Two of these seals go into every reader, so we need 400 a year. They keep room light out of the doorway through which a plate drawer leaves a dark chamber. One lies between the door and its frame, the other between the frame and the chamber wall. Both are glued to the frame.

Datum: the doorway's middle. It is 168 mm wide and 28.1 mm high, with corner radii of 3.5 mm at the bottom and 12 mm at the top, and the drawer passes through it, so it has to stay clear. Either gap is 1.5 mm when closed. The recess on the wall side reaches 2.2 mm beyond the doorway all round.

The door's hinge runs 20.5 mm below the datum. Magnets pull the door shut with about 395 N mm, and the seal must not hold it open. It opens for every plate and gets wiped with 70% ethanol.

The limit here is the closing moment: a seal that is too stiff or too wide would hold the door off its stop. I use soft black foam, 2 mm thick, which the 1.5 mm gap squeezes by 25%.

The ring is 2 mm wide, which leaves 0.2 mm to the recess's edge. Its centre line is about 385 mm long, so it covers 770 mm². Foam that needs 10 to 20 kPa at this squeeze pushes back with 8 to 15 N. At 20.5 mm from the hinge that makes 160 to 315 N mm, below the 395 N mm of the magnets.

The inner edge follows the doorway exactly, so nothing stands in the drawer's way. Each seal is laser-cut from sheet as one closed ring, because a butt joint would be a place for light to get in. The same ring serves both gaps.

The model, in build123d:

```python
"""Door gasket."""

from build123d import *

DOOR_T = 6
DOOR_Z = 77
GASKET_T = 2
GASKET_W = 2
GASKET_ROOM = 0.75 * GASKET_T
MOUTH_W, SILL, LINTEL, MOUTH_R = 168, 83.5, 111.6, (3.5, 12)  # the lintel keeps out what is too tall for the aperture disc
CUT = Mode.SUBTRACT


def mouth(grow=0):
    """The drawer's way out, about the middle of the door's hinge line."""
    with BuildSketch() as opening:
        with Locations((0, (SILL + LINTEL) / 2 - DOOR_Z)):
            Rectangle(MOUTH_W + 2 * grow, LINTEL - SILL + 2 * grow)
        for level, radius in zip((0, -1), MOUTH_R):
            fillet(opening.vertices().group_by(Axis.Y)[level], radius + grow)
    return opening.sketch


RECESS_Y = DOOR_T / 2 + GASKET_ROOM

with BuildPart() as gasket:
    with BuildSketch(Plane.XZ.offset(-RECESS_Y)):
        add(mouth(GASKET_W))
        add(mouth(), mode=CUT)
    extrude(amount=GASKET_T)

result = gasket.part
```
